The cradle guides a 5 kg slide-in battery in a robot's base and carries its plug. Datum: base plate top, robot's middle plane, drive axle; y to the rear.

- Pack: 116 wide, 115 high, its long edges rounded to a 6 mm radius that clears the cradle's bends, from y = −50 to 240, pushed in from the rear. Grooves 3 mm deep run under it at x = ±38 to ±50.
- Base plate: M4 threads at (±44, −30) and (±44, 200).
- Foam pad, 70 × 18 × 6 mm, centred at z = 63 ahead of the pack's front end; the pack squeezes it by 2 mm.
- Plug: nose 36 × 14 mm, centred at z = 35, passing through to the pack. It floats 1.5 mm each way on two M3 screws at x = ±26.
- Door: two M4 screws from the rear at x = ±73, z = 59, seating at y = 230.
- Casters sweep to x = ±63 between y = 104 and 212.

Nobody can reach behind its walls with a spanner. 2,000 a year.

Sheet steel gives guides, end stop and door mounts in one piece: 2 mm DC01, laser-cut, folded and zinc-plated. With the casters passing at x = 63, a thin wall is what fits; the sides' outer faces lie at 60.5 mm.

The floor is screwed down through four 4.5 mm holes, whose screw heads run in the pack's grooves. Two sides 76 mm high stand 117 mm apart inside, 0.5 mm clear of the pack on each side.

The front wall's inner face is at y = −54. The 6 mm pad then reaches to −48 and is pressed back to −50. The wall's window of 39 × 17 mm gives the plug's nose its 1.5 mm of float.

At the rear, an ear 24 mm wide folds outward from each side and offers its face at y = 230 to the door. Clinch nuts, M4 in the ears and M3 beside the window, are pressed in after plating, so no spanner is needed.

CAD program (CadQuery, mm):

```python
"""Battery cradle."""

import math
import cadquery as cq

SIDES = (1, -1)
SEAM = 0.5
DOOR_Z = 90
DOOR_SCREW_X = 73
PLATE_T = 5
SHEET_T = 2
BEND_R = 2
BASE_Z = 26
BASE_TOP = BASE_Z + PLATE_T
BATTERY, BATTERY_Y, CRADLE_H, CRADLE_END = (116, 290, 115), -50, 76, 226
CRADLE_FRONT = BATTERY_Y - 4
SOCKET = (36, 32, 14)
SOCKET_Z = 66
SOCKET_SCREW_X = 26
SOCKET_FLOAT = 1.5
CLINCH = {3: (4.2, 6.3, 1.5), 4: (5.4, 7.9, 2)}  # self-clinching nuts: hole, body and height
M3_NUT_HOLE, M4_NUT_HOLE = CLINCH[3][0], CLINCH[4][0]


def both(points):
    """Points and their mirror images in x."""
    return [(side * p[0], *p[1:]) for p in points for side in SIDES]


def flange(plane, width, length):
    """A bend and the flat beyond it. The bend starts at the plane's origin, runs along its x and folds up toward its y."""
    outer = BEND_R + SHEET_T
    s = math.sqrt(0.5)
    return (
        cq.Workplane(plane)
        .moveTo(0, 0)
        .threePointArc((outer * s, outer - outer * s), (outer, outer))
        .lineTo(outer, outer + length)
        .lineTo(BEND_R, outer + length)
        .lineTo(BEND_R, outer)
        .threePointArc((BEND_R * s, outer - BEND_R * s), (0, SHEET_T))
        .close()
        .extrude(width / 2, both=True)
    )


CRADLE_SCREWS = both([(44, -30), (44, 200)])

half, start = BATTERY[0] / 2 + SEAM - BEND_R, CRADLE_FRONT + BEND_R
length, high = CRADLE_END - start - 4, CRADLE_H - SHEET_T - BEND_R
ear_z = DOOR_Z - BASE_TOP
ear_hole = DOOR_SCREW_X - half - SHEET_T - 2 * BEND_R
socket_z = SOCKET_Z - BASE_TOP

# Floor
floor = (
    cq.Workplane("XY", origin=(0, start, 0))
    .box(2 * half, CRADLE_END - start, SHEET_T, centered=(True, False, False))
    .edges("|Z and <Y")
    .fillet(2)
    .faces(">Z")
    .workplane(origin=(0, 0, 0))
    .pushPoints(CRADLE_SCREWS)
    .hole(4.5)
)

# Side wall with its door ear
wall = (
    flange(cq.Plane((half, CRADLE_END - length / 2, 0), (1, 0, 0), (0, -1, 0)), length, high)
    .edges("|X and >Z")
    .fillet(4)
)
ear = (
    flange(cq.Plane((half + BEND_R, CRADLE_END, ear_z), (0, 1, 0), (0, 0, -1)), 24, ear_hole + 8)
    .edges("|Y and >X")
    .fillet(4)
    .cut(
        cq.Workplane("XZ", origin=(DOOR_SCREW_X, CRADLE_END, ear_z))
        .circle(M4_NUT_HOLE / 2)
        .extrude(-10)
    )
)
side_wall = wall.union(ear)

# End wall with the socket window
socket_plane = cq.Workplane("XZ", origin=(0, start, socket_z))
window = (
    socket_plane
    .rect(SOCKET[0] + 2 * SOCKET_FLOAT, SOCKET[2] + 2 * SOCKET_FLOAT)
    .extrude(10)
    .edges("|Y")
    .fillet(2)
)
socket_screws = (
    cq.Workplane("XZ", origin=(0, start, socket_z))
    .pushPoints(both([(SOCKET_SCREW_X, 0)]))
    .circle(M3_NUT_HOLE / 2)
    .extrude(10)
)
end = (
    flange(cq.Plane((0, start, 0), (0, -1, 0), (-1, 0, 0)), 80, high)
    .edges("|Y and >Z")
    .fillet(4)
    .cut(window)
    .cut(socket_screws)
)

result = floor.union(end).union(side_wall).union(side_wall.mirror("YZ"))
```
